An operator mast, a 50 mm square steel tube, stands in front of a robot cell's base and is held to it through this part. Heights are from the floor and widths from the mast's centre line. The mast's rear face lies against one side, from 48 mm upward. The other side meets the base's 10 mm end plate, which has M8 threads at (±40, 134) and (±50, 68) and a cable opening 30 mm wide from 78 to 132 mm. The mast's cables come through there. Someone leaning on the controls pushes with 200 N at 1,244 mm. The mast must come off for transport. Output is 200 cells a year.

The push makes about 200 × 1.14 = 230 N·m at the plate. Over the 66 mm between the screw rows that is 3.5 kN, or 1.7 kN for each lower screw. Each sits 25 mm outside the mast's wall and tries to bend the plate there. With 8 mm of S235 and some 50 mm of width taking part, the stress is about 80 N/mm².

The mast is welded to the plate, and four M8 screws in 9 mm holes hold the plate to the base, so the mast comes off with four screws. They lie beside the tube, where a key reaches them. The plate tapers from 136 mm at the bottom to 100 mm at the top, following the wider lower pair. A slot matches the cable opening, with 12 mm corners that spare the cables. Laser cutting makes everything in one operation; coating follows welding.

CAD program (build123d, mm):

```python
"""Mast plate."""

from build123d import *

CLEAR = {3: 3.4, 4: 4.5, 5: 5.5, 6: 6.6, 8: 9, 10: 11, 12: 13.5}
BASE_LOW = 48
MAST_BOLTS = [(-40, 134), (40, 134), (-50, 68), (50, 68)]
ADD = Mode.ADD
CUT = Mode.SUBTRACT
TOP = Plane.XY
FRONT = Plane.XZ
MIDDLE_POINT = [(0, 0)]


def sketch(points, plane=TOP):
    """A closed outline through (x, y) or (x, y, corner radius)."""
    with BuildSketch(plane) as outline:
        Polygon(*[p[:2] for p in points], align=None)
        for p in points:
            if len(p) > 2 and p[2]:
                fillet(outline.vertices().sort_by_distance((p[0], p[1], 0))[0], p[2])
    return outline.sketch


def pad(points, z0, z1, plane=TOP, mode=ADD):
    extrude(sketch(points, plane.offset(min(z0, z1))), amount=abs(z1 - z0), dir=plane.z_dir, mode=mode)


def block(x0, x1, y0, y1, z0, z1, r=0, plane=TOP, mode=ADD):
    pad([(x0, y0, r), (x1, y0, r), (x1, y1, r), (x0, y1, r)], z0, z1, plane, mode)


def disc(d, z0, z1, at=MIDDLE_POINT, plane=TOP, mode=ADD):
    with BuildSketch(plane.offset(min(z0, z1))) as circles:
        with Locations(*at):
            Circle(d / 2)
    extrude(circles.sketch, amount=abs(z1 - z0), dir=plane.z_dir, mode=mode)


def bore(d, z0, z1, at=MIDDLE_POINT, plane=TOP):
    disc(d, z0, z1, at, plane, CUT)


def cable_slot(z0, z1):
    block(-15, 15, 78, 132, z0, z1, 12, FRONT, CUT)


with BuildPart() as plate:
    pad([(-68, BASE_LOW), (68, BASE_LOW), (50, 152, 6), (-50, 152, 6)], 0, 8, FRONT)
    bore(CLEAR[8], 0, 8, MAST_BOLTS, FRONT)
    cable_slot(0, 8)

result = plate.part
```
